This part closes a gear pump for resin and carries one end of both gear shafts; 400 a year. Datum: the joint face, midway between the shafts, in mm.

- **Shafts:** at (±12.75, 0), with 11.96 journals, 13 long, and 1.5 fillets at the gears. The gears run against your face. The shaft at +12.75 goes on through to the drive.
- **Bought parts to house:** two bushes 16 × 10 long, and a 12 × 22 × 7 lip seal that must see no pressure.
- **Pump body:** 72 × 78, with an O-ring of 62 mean diameter in its face, M6 threads at (±28, ±31) and 4 mm dowels at (−17, 33) and (32, −19), standing out 8. Inlet at −y, outlet at +y.
- **Mounting plate:** flat on your outer face, with M6 bolts at (−13, ±22) and (41, 0) reaching in 10.4.

Pressure is 25 bar at relief, and 90 bar if the relief valve sticks.

Bushes, dowels and joint face must agree closely, so the flange is milled from a cast iron block, with all of them cut in one clamping. Iron also bears the gears running on it.

The thickness of 21 mm follows from the stack: 14.5 mm for bush and journal end, then the 7 mm seal seat, which breaks into it by 0.5 mm. Bush seats are 12 mm deep for 10 mm bushes. These sit 2 mm below the face and clear the journals' fillets.

Two 4 mm drains lead from behind the bushes to the inlet side, which keeps pressure off the lip seal. Two shallow recesses beside the mesh let trapped liquid out, with a 4.2 mm land between them to part inlet from outlet.

One dowel fits a round hole. The other fits a slot that points at the first, with 0.5 mm of room each way, so a small error in spacing does no harm.

Four counterbored M6 screws hold the joint. At 90 bar over 62 mm they share 27 kN, 6.8 kN each. An ear of 14 mm gives the third mounting bolt its thread.

CAD program (CadQuery, mm):

```python
"""Pump flange."""

from math import atan2, degrees, radians, tan
import cadquery as cq

PUMP_W = 72
PUMP_H = 78
FLANGE_T = 21
FLANGE_EAR = 14
MODULE = 1.5
GEAR_TEETH = 17
GEAR_X = MODULE * GEAR_TEETH / 2
BUSH_D = 16
SEAL_D = 22
SEAL_L = 7
SEAT_CHAMFER = 0.3
BUSH_SEAT_L = 12  # the bushes lie sunk, clear of the fillets: the pocket alone sets the gears' end play
END_D, END_L = 13, 14.5  # room for the journal, behind the shoulder that each bush is pressed home on
TRAP_W, TRAP_L, TRAP_R, TRAP_H, TRAP_LAND = 10, 9, 4, 2, 4.2  # recesses that let out the liquid which the mesh traps
TRAPS = [(0, side * (TRAP_LAND + TRAP_L) / 2) for side in (-1, 1)]
DRAINS, DRAIN_D = [(-5.5, -3), (5.5, -3)], 4  # from behind the bushes to the inlet, so that the lip seal bears no pressure
PUMP_SCREWS = [(x, y) for x in (-28, 28) for y in (-31, 31)]
PUMP_MOUNTS = [(-13, -22), (-13, 22), (41, 0)]
M6_THREAD_L, M6_DRILL_L, HEAD_SEAT_D, HEAD_SEAT_L = 14, 17, 11, 7
DOWELS = [(-17, 33), (32, -19)]
DOWEL_D = 4
DOWEL_SEAT = 9
DOWEL_SLOT_W, DOWEL_FLOAT = 4.03, 0.5  # the flange takes the second dowel in a slot that points at the first
DOWEL_ANGLE = degrees(atan2(DOWELS[1][1] - DOWELS[0][1], DOWELS[1][0] - DOWELS[0][0]))
CLEAR = {4: 4.5, 5: 5.5, 6: 6.6, 8: 9, 10: 10.5, 12: 13}  # clearance holes


def gear_face(body):
    """What is sunk in a face that the gears run against: bush seats, their drains and the recesses of the mesh."""
    gears = [(-GEAR_X, 0), (GEAR_X, 0)]
    lead_in = cq.Solid.makeCone(BUSH_D / 2 + SEAT_CHAMFER, BUSH_D / 2, SEAT_CHAMFER / tan(radians(30)))
    recess = cq.Sketch().rect(TRAP_W, TRAP_L).vertices().fillet(TRAP_R).reset()
    return (
        body
        .pushPoints(gears).circle(BUSH_D / 2).cutBlind(BUSH_SEAT_L)
        .pushPoints(gears).circle(END_D / 2).cutBlind(END_L)
        .cut(cq.Workplane("XY").pushPoints(gears).eachpoint(lambda loc: lead_in.moved(loc), True))
        .pushPoints(DRAINS).circle(DRAIN_D / 2).cutBlind(END_L)
        .pushPoints(TRAPS).placeSketch(recess).cutBlind(TRAP_H)
    )


part = (
    cq.Workplane("XY")
    .moveTo(FLANGE_EAR / 2, 0)
    .rect(PUMP_W + FLANGE_EAR, PUMP_H)
    .extrude(FLANGE_T)
)
part = gear_face(part)
part = (
    part
    .pushPoints(DOWELS[:1]).circle(DOWEL_D / 2).cutBlind(DOWEL_SEAT)
    .pushPoints(DOWELS[1:])
    .slot2D(2 * DOWEL_FLOAT + DOWEL_SLOT_W, DOWEL_SLOT_W, DOWEL_ANGLE)
    .cutBlind(DOWEL_SEAT)
)
part = (
    part
    .copyWorkplane(cq.Workplane("XY", origin=(0, 0, FLANGE_T)))
    .pushPoints([(GEAR_X, 0)]).circle(SEAL_D / 2).cutBlind(-SEAL_L)
    .pushPoints(PUMP_SCREWS).cboreHole(CLEAR[6], HEAD_SEAT_D, HEAD_SEAT_L)
    .pushPoints(PUMP_MOUNTS).circle(6 / 2).cutBlind(-M6_THREAD_L)
    .pushPoints(PUMP_MOUNTS).circle(5 / 2).cutBlind(-M6_DRILL_L)
)

result = part
```
